Please design the cover that clamps a pair of ball bearings in their housing, on the drive screw of a linear stage.

The bearings are 24 mm in outside diameter and sit in a 24 mm bore. Their end face lies 1 mm below the housing's face, give or take the tolerances. The cover must press on the outer ring only, with about 3.3 kN, whatever those tolerances do. The ring's flat face runs from 21 mm in diameter outward; inside that is a seal, 0.4 below it.

A collar 15.6 in diameter turns in the middle. A locknut 22 across turns with it, 5 mm above the housing's face. The housing has four M3 threads on a 23 mm square about the axis, 8.5 deep, and is at least 38 mm high there.

Thrust on the screw reaches 1,020 N in a stall. Dry workshop air; 1,200 a year.

To be sure that the screws clamp the bearings and not the housing, the cover must never touch the housing's face. Its spigot is 1.4 long where the ring lies 1.0 deep, so a gap of 0.4 stays open, more than the tolerances can close.

The spigot is 23.9 in diameter, an easy fit in the bore, and hollowed to 20, so it bears on the outer ring and stays off the sunk seal. A 17 mm hole leaves 0.7 round the collar.

The plate is 32 square and 4 thick. Its outer face comes 4.4 above the housing, 0.6 short of the locknut. Four countersunk M3 screws at 0.5 N m pull 0.5 / (0.2 × 0.003) = 830 N each, 3.3 kN together.

I mill it from 6061-T6, with spigot and surrounding face cut in one set-up, so that it presses squarely.

The model, in build123d:

```python
"""Bearing cover. It stands clear of the block, which is the bearings' housing, and its spigot clamps the outer rings against the lip at the far end of the bore.

z = 0 is the plate's inner face, 0.4 above the housing's face; z points away from the housing.
"""

from build123d import *

CLEARANCE = {2.5: 2.7, 3: 3.4, 4: 4.5, 5: 5.5}
LEAD_IN = 0.3
BLOCK_T = 15
BLOCK_LIP_T = 2
FIXED_BEARING = (12, 24, 6)  # a matched pair of angular contact 7901, back to back and ring to ring
COVER_W, COVER_T, COVER_R, COVER_BORE = 32, 4, 3, 17
COVER_HOLES = 23
COVER_SINK = 6.72
COVER_GAP = 0.4  # to the block; more than the tolerances of pair, seat and spigot, so the screws always clamp the outer rings
SPIGOT_D, SPIGOT_BORE, SPIGOT_L = 23.9, 20, BLOCK_T - BLOCK_LIP_T - 2 * FIXED_BEARING[2] + COVER_GAP
MAX = (Align.CENTER, Align.CENTER, Align.MAX)


def grid(across, along, x=0, y=0):
    """Four corners of a rectangle about (x, y), in the order a tool goes round them."""
    return [(x + i * across / 2, y + j * along / 2) for i, j in ((-1, -1), (1, -1), (1, 1), (-1, 1))]


COVER_SCREWS = grid(COVER_HOLES, COVER_HOLES)


def top(z):
    """A face that looks up, at height z."""
    return Plane.XY.offset(z)


def underside(z=0):
    """A face that looks down; x stays as it is and y turns round."""
    return Plane(origin=(0, 0, z), x_dir=(1, 0, 0), z_dir=(0, 0, -1))


def holes(face, points, d, depth, lead_in=LEAD_IN):
    """Flat-bottomed holes with chamfered mouths, sunk into the part being built."""
    with Locations(face), Locations(*points):
        Cylinder(d / 2, depth, align=MAX, mode=Mode.SUBTRACT)
        if lead_in:
            Cone(d / 2, d / 2 + lead_in, lead_in, align=MAX, mode=Mode.SUBTRACT)


with BuildPart() as cover:
    with BuildSketch():
        RectangleRounded(COVER_W, COVER_W, COVER_R)
    extrude(amount=COVER_T)
    chamfer(cover.edges().group_by(Axis.Z)[-1], LEAD_IN)
    Cylinder(SPIGOT_D / 2, SPIGOT_L, align=MAX)
    chamfer(cover.edges().group_by(Axis.Z)[0], LEAD_IN)
    holes(top(COVER_T), [(0, 0)], COVER_BORE, COVER_T + SPIGOT_L)
    holes(underside(-SPIGOT_L), [(0, 0)], SPIGOT_BORE, SPIGOT_L, 0)  # clear of the bearing's seal
    holes(top(COVER_T), COVER_SCREWS, CLEARANCE[3], COVER_T, (COVER_SINK - CLEARANCE[3]) / 2)

result = cover.part
```
